- Holds the barrel of an injection unit in its housing. The barrel's shoulder bears on the housing's front face, and this part pulls from the rear.
- Datum: the housing's rear face, on the barrel's axis. The barrel's bore in the housing is 130 mm.
- Barrel: thread M130 x 3, full from 4 mm behind the datum, ending with the barrel at 35 mm.
- Load: melt at 2,005 bar on the 60 mm screw bore pulls the barrel forward with 567 kN, for up to 7 million shots.
- A separate pin takes the screw's torque.
- Room: a turning collar comes within 50 mm of the datum, and two tubes pass 200 mm from the axis.
- It must come off for service with a hand tool.
- One per machine, 120 a year.

Every shot tries to pull the barrel out of its housing with 567 kN, and this ring nut holds it. I turn it from 42CrMo4. About 29 mm of the M130 x 3 thread engages. Counting half of that as metal, the shear is 567,000 / (π × 128 × 29 / 2) = 97 N/mm² on average. The first turns carry more than that, so I don't use a mild steel.

The outside diameter of 175 mm comes from the seat. Between the 130 mm bore and the chamfer at 173 mm, 10,200 mm² bear on the housing, so the pressure is 56 N/mm².

At 35 mm wide the nut ends flush with the barrel. It uses all of the thread and stays 15 mm clear of the turning collar.

Four holes, 8 mm wide and 10 mm deep, take a pin spanner from behind. They sit in the middle of the 22.5 mm wall. The nut is blackened.

A plain nut could work loose. With 500 N m on the spanner and a friction of 0.12, the preload is only about 27 kN, so each shot of 567 kN lifts the barrel's shoulder off the housing. So a tapped M8 hole goes right through the rim, 17 mm from the seat and midway between two pin holes. In it, a set screw M8 x 16 presses a brass pad, 6.5 mm across and 5 mm thick, on the barrel's thread, and ends 1.5 mm under the rim.

Tightened to 5 N m, the screw presses with about 5 kN, and the pad's friction holds the nut with 5,000 × 0.12 × 0.065 = 39 N m. Even if thread and seat had no friction, the preload would turn the nut back with only 27,000 × 0.003 / (2π) = 13 N m. Under a shot, the friction on thread and seat grows with the load. The screw adds no preload, so the shoulder still lifts at each shot. For service, a 4 mm hexagon key slackens the screw before the spanner turns the nut.

The part in FreeCAD (millimetres):

```python
"""Barrel nut."""

import math

import FreeCAD as App
import Part
from FreeCAD import Vector

X = Vector(1, 0, 0)


def circle_of(diameter, count, start=0):
    turns = [math.radians(start + 360 * k / count) for k in range(count)]
    return [(diameter / 2 * math.cos(a), diameter / 2 * math.sin(a)) for a in turns]


def bore(diameter, start, end, centres=((0, 0),)):
    """Cutting cylinders along x, at centres (y, z)."""
    return [Part.makeCylinder(diameter / 2, end - start, Vector(start, y, z), X) for y, z in centres]


BARREL_SEAT = 130
BARREL_NUT_T = 35
LOCK_D, LOCK_X = 8, 17  # the set screw's M8 thread, and its distance from the seat


def make_ring_nut(thread_d, outside, width):
    front = Part.makeCone(outside / 2 - 1, outside / 2, 1, Vector(0, 0, 0), X)
    rim = Part.makeCylinder(outside / 2, width - 4, Vector(1, 0, 0), X)
    back = Part.makeCone(outside / 2, outside / 2 - 3, 3, Vector(width - 3, 0, 0), X)
    nut = front.multiFuse([rim, back]).removeSplitter()

    holes = bore(thread_d, 0, width)
    holes += bore(8, width - 10, width, circle_of((thread_d + outside) / 2, 4))  # for a pin spanner
    holes.append(Part.makeCylinder(LOCK_D / 2, outside, Vector(LOCK_X, 0, 0), Vector(0, 1, 1)))  # for the set screw and its brass pad, midway between two pin holes
    return nut.cut(holes)


BARREL_NUT = (BARREL_SEAT, 175, BARREL_NUT_T)

result = make_ring_nut(*BARREL_NUT)
Part.show(result)
```
